A robot's flipper swings about a steel spacer that turns with the track sprockets. This part lets the flipper's inner plate ride on that spacer.

- Plate: aluminium, 6 mm thick, with a 50 mm bore.
- Spacer: 44.84 mm across, coaxial with the bore, and running well past both faces of the plate.
- Motion: up to 54 rpm between spacer and plate, in both directions.
- Load: up to 790 N radially, if this plate takes all the force at the flipper's tip.
- Dust and grit; greased at assembly only.
- It must stay in the plate without further parts.
- Four a year.

Aluminium would gall on the turning steel, so something softer than the spacer, and kind to it, must lie between. Phosphor bronze bears dirt and scant grease, and comes as cored bar close to this size.

The bush is turned in one chucking, which keeps bore and outside concentric. Its outside is 50.08 mm, a press fit in the plate. Pressing closes the 45 mm bore by at most about the same 0.08 mm, so at least half of the 0.16 mm running play remains. A 2 mm flange of 56 mm stops it against the plate. The other end stands 1 mm proud, so the 0.5 mm lead-in doesn't shorten the grip.

Over 8.5 mm of bore, 790 N gives 790 / (45 × 8.5) = 2.1 MPa, at 0.13 m/s. Both are mild for bronze.

CAD program (build123d, mm):

```python
"""Plate bush."""

from build123d import *

LEAD_IN = 0.5
BUSH_TIGHT = 0.08
SPACER_D = 45
PLATE_T = 6
PLATE_BUSH_D = 50
PLATE_BUSH_FLANGE_D = 56
PLATE_BUSH_FLANGE_T = 2


def barrel(d, z0, z1, mode=Mode.ADD):
    with Locations((0, 0, (z0 + z1) / 2)):
        Cylinder(d / 2, abs(z1 - z0), mode=mode)


def bore(d, z0, z1):
    barrel(d, z0, z1, Mode.SUBTRACT)


def lead_in(part, *rims, size=LEAD_IN):
    """Chamfers the round edges about Z that are given as (diameter, height)."""
    rounds = [e for e in part.edges().filter_by(GeomType.CIRCLE)
              if any(abs(2 * e.radius - d) < 1e-3 and (e.arc_center - Vector(0, 0, z)).length < 1e-3 for d, z in rims)]
    chamfer(rounds, size)


d = PLATE_BUSH_D + BUSH_TIGHT
with BuildPart() as bush:
    barrel(PLATE_BUSH_FLANGE_D, -PLATE_BUSH_FLANGE_T, 0)
    barrel(d, 0, PLATE_T + 1)
    bore(SPACER_D, -PLATE_BUSH_FLANGE_T, PLATE_T + 1)
    lead_in(bush, (d, PLATE_T + 1), (SPACER_D, PLATE_T + 1))

result = bush.part
```
